Each robot has two trays, so 60 a year, and each holds one battery pack low beside the frame's keel. Take the keel's outer side and its underside as zero.

The pack is 310 mm long outward, 222 wide and 190 high, and weighs 16.5 kg. It slides in from outside, with its underside at zero height, and ends up between 16 and 326 mm out. The keel is 40 mm high. The underside of the electronics bay is at 272 mm. Two posts hang from the frame at 295 to 325 mm out; their outer sides are 138 mm either way from the pack's middle, and they end 4 mm above zero. The tray joins keel, bay and posts, and may hang 10 mm below the keel. Potholes triple the pack's weight. Slush gets in and must get out.

I fold the tray from one piece of 3 mm 5052-H32, which bends and welds well and resists salt. The floor lies just below zero, so the pack rests at the right height.

The inner wall is 275 mm high: it stands against the keel and reaches the bay, so both carry it. The two side walls are 60 mm high and lie against the outer sides of the posts, where they are welded. The outer end stays open for the pack.

In a pothole the pack presses with 490 N. Taken as a strip 270 mm long between the side walls, the floor sees 490 x 270 / 8 = 16.5 N m over 487 mm³, or 34 MPa, well below what welded 5052 bears. The walls stop short of the inner corners, so the three folds don't meet. Four 12 mm holes drain the floor. They sit 123 mm either way from the pack's middle, in the open strips between pack and side walls, and their edges keep 6 mm from the pack and 6 mm from the bends. At 100 mm the pack, which reaches 111 mm, would cover them. Turned half round, the same tray fits the other side.

The part in CadQuery (millimetres):

```python
"""Battery tray. The keel's outer side is x = 70 and its underside z = 3; y = 0 is the pack's middle."""

from math import cos, radians, sin
import cadquery as cq

SIDES = (1, -1)
TUBE = 40
FRAME_HALF = 395
KEEL_X = 50
BAY_Z = 380
HANGER_Y = 128
TRAY_Z = 105
TRAY_T = 3
X, Y, Z = cq.Vector(1, 0, 0), cq.Vector(0, 1, 0), cq.Vector(0, 0, 1)


def flange(at, out, up, length, height, t):
    """A square bend of inner radius t with its flange. at: middle of the outer corner; the web ends 2 t short of it."""
    a = radians(45)
    return (
        cq.Workplane(cq.Plane(at, out, out.cross(up)))
        .moveTo(-2 * t, 0)
        .threePointArc((-2 * t + 2 * t * sin(a), 2 * t - 2 * t * cos(a)), (0, 2 * t))
        .lineTo(0, height)
        .lineTo(-t, height)
        .lineTo(-t, 2 * t)
        .threePointArc((-2 * t + t * sin(a), 2 * t - t * cos(a)), (-2 * t, t))
        .close()
        .extrude(length / 2, both=True)
    )


t, inner, half = TRAY_T, KEEL_X + TUBE / 2, HANGER_Y + 10 + TRAY_T
tray = (
    cq.Workplane("XY", origin=(inner + 2 * t, 0, 0))
    .box(FRAME_HALF - inner - 2 * t, 2 * (half - 2 * t), t, centered=(False, True, False))
)
for s in SIDES:
    tray = tray.union(flange(((inner + 14 + FRAME_HALF) / 2, s * half, 0), Y * s, Z, FRAME_HALF - inner - 14, 60, t))
tray = tray.union(flange((inner, 0, 0), -X, Z, 2 * half - 28, BAY_Z - TRAY_Z, t))
drains = (
    cq.Workplane("XY")
    .pushPoints([(x, s * 123) for x in (120, 340) for s in SIDES])
    .circle(12 / 2)
    .extrude(t)
)
tray = tray.cut(drains)  # drains, between pack and side walls

result = tray
```
